- Function: drive one crease in the hub of a self-folding sheet, using oven heat alone (110 to 130 °C), and hold the fold once cold.
- The crease runs along +X from the hub's centre, which is the datum. A slit's edge at X = 0.75 mm ends it on one side, and a 6 mm hole centred at X = 12.5 mm on the other.
- In the flat, the two flaps' inner layers stop 1 mm either side of the crease line. This part fills the gap between them and is drawn at a fold of 67.6°.
- The flaps fold upward. They really turn about the flexure under the crease, but are drawn turning about an axis 0.275 mm above the top of the inner layer, so that the hub closes as rigid links.
- A thin flexure runs under the crease, its middle 0.0375 mm below the inner layer. Bending it takes about 0.05 mN m.
- The crease must be able to reach 180°.
- 20 needed a year.

Heat has to become a pull, so the strip is prestrained polystyrene film, 0.25 mm thick, which shrinks from about 100 °C and is stiff again when cold. With an assumed 0.7 MPa it pulls 0.175 N per mm. The lever to the flexure is 0.125 + 0.0375 = 0.16 mm. Over a live length of 9.5 - 0.75 = 8.75 mm that gives 0.25 mN m, five times what the flexure takes.

The strip is a share of one routed sheet and stays joined to the flaps on both sides, so there is no bond to peel at the point of highest pull.

Flat, it is 2 mm wide. At 67.6° about the drawn axis, the gap is narrowest at its top face: 2 x (cos 33.8° + 0.275 sin 33.8°) = 1.97 mm, and that is the width drawn. One end is straight along the slit, and the other is hollowed by the hole.

CAD program (FreeCAD, mm):

```python
"""Right ridge core, drawn as a straight strip, as wide as a fold of 67.6° leaves it.

The origin is the middle of the crease, 6.25 mm along +X from the hub's centre, at half the strip's thickness."""

import FreeCAD as App
import Part
from FreeCAD import Vector

PLATE = 25
HINGE = PLATE / 2  # leg of a pop-up hinge's 45 degree flap
SLIT = 1.5  # one pass of the smallest cutter, and wide enough that its edges don't jam when the hub sags
RELIEF = 6  # hole at each slit tip
PAPER, CARRIER, ADHESIVE, CORE = 0.2, 0.025, 0.025, 0.25
FILM = round(CARRIER + 2 * ADHESIVE, 3)
STRIP = 2
FOLD = 67.6  # the angle of the crease, from flat


def strip_edge(height):
    """Where the core of a link ends at that height in the flat, across the crease and up, seen halfway through its fold."""
    return App.Rotation(Vector(0, 0, 1), FOLD / 2).multVec(Vector(STRIP / 2, height, 0))


core_top = -(PAPER + FILM)
width = 2 * min(strip_edge(height).x for height in (core_top, core_top - CORE))

# from the centre slit's edge to the relief hole at the crease's outer end
start, end = (SLIT - HINGE) / 2, HINGE / 2
strip = Part.makeBox(end - start, width, CORE, Vector(start, -width / 2, -CORE / 2))
relief = Part.makeCylinder(RELIEF / 2, CORE + 2, Vector(end, 0, -CORE / 2 - 1))

result = strip.cut(relief)
Part.show(result)
```
